- Bottom stop for a cassette elevator. Each elevator runs on two upright guide rods, with one stop at the foot of each rod.
- Heights are from the plate on which the rods stand.
- Rod: hardened and ground, 20 mm. It must not be scratched, because ball bushes run on it.
- Ball bush: steel, 32 mm outside, held in an aluminium yoke. Its lower end is at 151 mm with the elevator up, and must stop after 125 mm of travel. The stop should meet the bush and not the yoke.
- The stop must stay down when the elevator rises.
- A motor stands beside one rod, its side 23 mm from the rod's axis.
- Load: the screw drive can push with 240 N at its peak, at 20 mm/s, and the loaded elevator weighs about 25 N. Assume that one stop takes it all.
- Clean room at 18 to 25 °C, no grease to spare.
- Four per machine, 240 a year.

The bush starts at 151 mm and travels 125 mm, so the stop is 26 mm high. It stands on the plate, and its length alone sets the end of travel.

It is a plain ring round the rod. The outside is 30 mm, inside the bush's 32 mm, so it lands on the bush and leaves the yoke alone. It also keeps 8 mm from the motor.

The bore is 19.92 mm, 0.08 mm under the rod. The ring is pushed down the rod and grips it, with no screw or glue. The stretch costs about 0.08 / 20 x 2800 = 11 MPa, which acetal bears.

Acetal is softer than the hardened rod, so it does not mark it on the way down, and it meets the steel bush quietly. The full 265 N on one ring gives 265 / 393 mm² = 0.7 MPa. This shortens it by less than 0.01 mm.

At 240 a year a mould would not pay. The ring is turned from bar: bored, faced and parted off.

CAD program (build123d, mm):

```python
"""Stop sleeve."""

from build123d import *

ROD_D = 20
ELEVATOR_TRAVEL = 125
PLATFORM_Z = 173
ADD = Mode.ADD


def outline(corners):
    """A sketch through corners (u, v) or (u, v, radius)."""
    with BuildSketch() as sketch:
        Polygon(*[c[:2] for c in corners], align=None)
        for u, v, radius in [c for c in corners if len(c) == 3 and c[2]]:
            fillet(sketch.vertices().sort_by_distance((u, v, 0))[0], radius)
    return sketch.sketch


def rectangle(us, vs, radius=0):
    return [(us[0], vs[0], radius), (us[1], vs[0], radius), (us[1], vs[1], radius), (us[0], vs[1], radius)]


def turned(corners, mode=ADD):
    """An outline of (radius, z) revolved about z."""
    revolve(Plane.XZ * outline(corners), Axis.Z, mode=mode)


def ring(outer, inner, zs, mode=ADD):
    turned(rectangle((inner / 2, outer / 2), zs), mode)


with BuildPart() as sleeve:
    ring(ROD_D + 10, ROD_D - 0.08, (0, PLATFORM_Z - 22 - ELEVATOR_TRAVEL))

result = sleeve.part
```
